This is the outer link of a milking robot's folding arm. It swings level under the cow and keeps a belt drive dry. Datum: the elbow axis, at the link's top face, where a flat lid closes it.

- An upright 30 mm elbow pin is fast in the link, down to 64 below the datum. An M8 screw holds it from below.
- About 250 away, the rack's pin turns in a bearing 62 outside and 23.8 wide, whose underside is 60 below. The pin's 68 mm flange turns under it, with its top 65 below.
- A belt 16 wide and 700 long, endless, runs round two pulleys with 67 mm flanges; they fill the room from 11 to 32 below, and the elbow's has a hub 68 across that reaches up to 1 below. It must go on slack.
- A shoe then tightens it sideways, pushed by two M6 screws at 83 and 107 from the elbow, 18 below the top, worked from outside.
- The rack hangs with 165 N, up to 0.4 m beyond its pin. It keeps its heading as the link swings, so it hangs in line with the link or square to it.
- Kicks, acid and alkali. 300 a year.

The link needs thin walls, deep bosses and two accurate bores. I cast it in stainless 304 by the lost-wax process, with 3 mm walls and 1° of draft. A welded box would distort at the seats. The top face, bores and seats are then machined in one set-up, which keeps the axes parallel.

It is a trough 84 mm wide and 43 mm deep, round at both ends, so the belt has room. Under full load the elbow end bends with 107 N·m, and the U-section's 2.9 cm³ gives about 37 N/mm². With the rack square to the link, 66 N·m twist it as well. The lid's screws stand on the middle line and don't close the U, so the side walls, 81 mm apart, are pushed one up and one down with 815 N. Between the stiff round ends each wall bends with 102 N·m, and its 0.92 cm³ gives 110 N/mm²; the weight on the rack's pin adds 14. Cast 304 yields at about 200, so the walls hold, but the twist leaves them a factor of 1.6 for kicks, where bending alone would leave 5.

The floor round the elbow's boss is too thin. The 107 N·m pass from the 46 mm boss to the walls through a ring of floor 3 mm thick. Taken as a plate clamped at the walls, 38 from the axis, it bends with about 230 N/mm² at the boss, which is over the yield. The rounded corner eases that, but toward the rack no wall stands near, so I count on nothing there for kicks. The floor must be 6 mm thick from the round end to 45 past the elbow, thickened upward to 37 below the datum, which stays 5 clear of the pulley. That brings the ring down to about 57 N/mm².

The axes are 249.5 mm apart, half a millimetre under the belt's own span, so the belt goes on slack. The side wall is thickened to 6 mm where the shoe's screws are threaded.

A 46 mm boss grips the pin over 29 mm. A 72 mm boss holds the bearing on a shoulder that touches only its outer ring. Three M5 threads take the lid, and a 6.6 mm hole drains the floor.

CAD program (build123d, mm):

```python
"""Lower arm."""

import math
from functools import cache
from build123d import *

PITCH = {3: 0.5, 4: 0.7, 5: 0.8, 6: 1, 8: 1.25, 10: 1.5, 12: 1.75, 16: 2}  # ISO 261 coarse
CLEAR = {3: 3.4, 4: 4.5, 5: 5.5, 6: 6.6, 8: 9, 10: 11, 12: 13.5}  # ISO 273 medium
UP, DOWN, RIGHT, LEFT, BACK, FRONT = (Vector(v) for v in ((0, 0, 1), (0, 0, -1), (1, 0, 0), (-1, 0, 0), (0, 1, 0), (0, -1, 0)))
BASED = (Align.CENTER, Align.CENTER, Align.MIN)
CUT = Mode.SUBTRACT
LOWER_ARM = 249.5
ARM_PIN = 30
BEARINGS = {3206: (30, 62, 23.8), 6006: (30, 55, 13), 6806: (30, 42, 7), 6808: (40, 52, 7), 6908: (40, 62, 12), 6910: (50, 72, 12), 6912: (60, 85, 13)}
ARM_BELT = (10, 20)
BELT_WIDTH = 16
BELT_FORM = {5: (0.6, 1.2, 0.9), 10: (0.9, 2.5, 1.15)}  # by pitch: from the cords to the pulley, height of a tooth, from the cords to the back
PULLEY_FLANGE = 1.5
PULLEY = BELT_WIDTH + 2 + 2 * PULLEY_FLANGE
BELT_SHOE = (40, 12)
SHOE_SCREWS = (-12, 12)
SHOE_RISE = 3.5
SHOE_RIB = 6
LOWER_BOW = (95, 13)
CAST_WALL, CAST_STOCK = 3, 1
LOWER_PLAN, LOWER_DEPTH = [(-42, -42, 42), (LOWER_ARM + 42, -42, 42)], 43
LOWER_SCREWS = (55, 125, 195)
LOWER_DRAIN = (90, 0)
LOWER_LEVEL = -32
LOWER_SEAT = -35
PIN_FOOT = -64
PIVOT_BEARING_Z = -60


def along(point, way, across=None):
    """A place whose z axis points the given way."""
    return Location(Plane(origin=Vector(point), z_dir=Vector(way), x_dir=across))


def inset(corners, by):
    """Anticlockwise corners (x, y, radius) with every side moved inward: by one size, or by a size for each side."""
    by = by if isinstance(by, list) else [by] * len(corners)
    points, moved = [Vector(*c[:2]) for c in corners], []
    for k, (p, corner) in enumerate(zip(points, corners)):
        a, b = (p - points[k - 1]).normalized(), (points[(k + 1) % len(points)] - p).normalized()
        turn = a.cross(b).Z
        p = p + (b * by[k - 1] - a * by[k]) / turn
        radius = corner[2] if len(corner) > 2 else 0
        moved.append((p.X, p.Y, radius and radius - math.copysign(1, turn) * (by[k - 1] + by[k]) / 2))
    return moved


def rounded(before, corner, after, radius):
    """Start, middle and end of the arc that rounds a corner."""
    a, b = (corner - before).normalized(), (after - corner).normalized()
    half = math.radians(a.get_angle(b)) / 2
    reach = radius * math.tan(half)
    return corner - a * reach, corner + (b - a).normalized() * (radius / math.cos(half) - radius), corner + b * reach


def chain(stops):
    """Edges through single points and three-point arcs, with lines between them."""
    edges = []
    for here, there in zip(stops, stops[1:]):
        if len(here) == 3:
            edges.append(Edge.make_three_point_arc(*here))
        if (there[0] - here[-1]).length > 1e-6:
            edges.append(Edge.make_line(here[-1], there[0]))
    return Wire(edges)


def outline(corners):
    """A sketch through corners (x, y) or (x, y, radius); a negative radius is a chamfer."""
    points, stops = [Vector(*c[:2]) for c in corners], []
    for k, (p, corner) in enumerate(zip(points, corners)):
        size, before, after = corner[2] if len(corner) > 2 else 0, points[k - 1], points[(k + 1) % len(points)]
        if size < 0:
            stops += [(p - (other - p).normalized() * size,) for other in (before, after)]
        else:
            stops.append(rounded(before, p, after, size) if size else (p,))
    return Face(chain(stops + stops[:1]))


def pins(points, diameter, length, way=UP, mode=Mode.ADD):
    with Locations(*[along(p, way) for p in points]):
        Cylinder(diameter / 2, length, align=BASED, mode=mode)


def holes(points, diameter, depth, way=DOWN):
    pins(points, diameter, depth, way, CUT)


def turned(profile, places=(Pos(),), mode=Mode.ADD):
    """Revolves corners (diameter, z) or (diameter, z, radius or -chamfer) about z."""
    solid = Solid.revolve(Plane.XZ * outline([(d / 2, *rest) for d, *rest in profile]), 360, Axis.Z)
    add([solid.moved(place) for place in places], mode=mode)


def tapped(points, size, depth, way=DOWN, pitch=None):
    """Blind threads, drilled three pitches deeper."""
    pitch = pitch or PITCH[size]
    core, floor = round(size - pitch + 0.01, 1), depth + 3 * pitch
    turned([(0, -1), (size, -1), (size, depth), (core, depth), (core, floor), (0, floor + 0.3 * core)], [along(p, way) for p in points], CUT)


def pan(corners, depth, edge, draft, wall=0, below=0):
    """The body of a drawn or formed shell, open at z = 0; with a wall, the room inside it. Draft is one angle, or one for each side."""
    angles = [math.radians(a) for a in (draft if isinstance(draft, list) else [draft] * len(corners))]
    rims = [outline(inset(corners, [wall / math.cos(a) + z * math.tan(a) for a in angles])).moved(Pos(0, 0, z)).outer_wire() for z in (-below, depth - wall)]
    solid = Solid.make_loft(rims, ruled=True)
    return solid.fillet(edge - wall, solid.faces().sort_by(Axis.Z)[-1].edges()) if edge else solid


def bearing_seat(number):
    """Bored N7."""
    return BEARINGS[number][1] - 0.02


def bearing_relief(number):
    """Inside a shoulder that touches the outer ring only."""
    bore, outside, _ = BEARINGS[number]
    return round(outside - 0.3 * (outside - bore))


def pitch_radius(belt):
    pitch, teeth = belt
    return teeth * pitch / (2 * math.pi)


def shoe_place(bow, level):
    """In its arm: on the back of the belt whose pulleys stand on that level."""
    return Pos(bow[0], pitch_radius(ARM_BELT) - bow[1] + BELT_FORM[ARM_BELT[0]][2], level + PULLEY / 2)


def shoe_screws(y):
    return [(x, y, SHOE_RISE) for x in SHOE_SCREWS]


def shoe_rib(bow, half_width):
    """Thickens the arm's side for the shoe's screws."""
    return Solid.make_box(BELT_SHOE[0], 20, 200).moved(Pos(bow[0] - BELT_SHOE[0] / 2, half_width - SHOE_RIB, -100))


def shoe_threads(bow, level):
    holes([(shoe_place(bow, level) * Pos(p)).position for p in shoe_screws(BELT_SHOE[1])], 6, 20, BACK)


def both_sides(half):
    return half + [(x, -y, r) for x, y, r in half[::-1]]


def lower_arm_room():
    return pan(both_sides(LOWER_PLAN), LOWER_DEPTH, 12, 1, CAST_WALL, 5).moved(Rot(180, 0, 0)) - shoe_rib(LOWER_BOW, -LOWER_PLAN[0][1])


@cache
def lower_arm_casting():
    top, floor = LOWER_SEAT + CAST_STOCK, 2 - LOWER_DEPTH
    with BuildPart() as casting:
        add(pan(both_sides(LOWER_PLAN), LOWER_DEPTH, 12, 1, below=CAST_STOCK).moved(Rot(180, 0, 0)))
        add(lower_arm_room(), mode=CUT)
        turned([(0, PIN_FOOT - 8), (46, PIN_FOOT - 8, 3), (46, top), (0, top)])
        turned([(0, PIVOT_BEARING_Z - 3), (72, PIVOT_BEARING_Z - 3, 3), (72, top), (0, top)], [Pos(LOWER_ARM, 0)])
        pins([(x, 0, floor) for x in LOWER_SCREWS], 12, CAST_STOCK - floor)
        holes([(0, 0, 0)], ARM_PIN - 3, -PIN_FOOT - CAST_STOCK)
        holes([(LOWER_ARM, 0, 0)], BEARINGS[3206][1] - 2 * CAST_STOCK, -PIVOT_BEARING_Z - CAST_STOCK)
        holes([(LOWER_ARM, 0, 0)], bearing_relief(3206), 70)
    return casting.part


with BuildPart() as arm:
    add(lower_arm_casting())
    split(bisect_by=Plane.XY, keep=Keep.BOTTOM)
    holes([(0, 0, 0)], 48, -LOWER_SEAT)
    holes([(LOWER_ARM, 0, 0)], 73, -LOWER_SEAT)
    holes([(0, 0, 0)], ARM_PIN, -PIN_FOOT)
    holes([(0, 0, 0)], CLEAR[8], 80)
    holes([(LOWER_ARM, 0, 0)], bearing_seat(3206), -PIVOT_BEARING_Z)
    tapped([(x, 0, 0) for x in LOWER_SCREWS], 5, 11)
    holes([LOWER_DRAIN], CLEAR[6], LOWER_DEPTH)
    shoe_threads(LOWER_BOW, LOWER_LEVEL)

result = arm.part
```
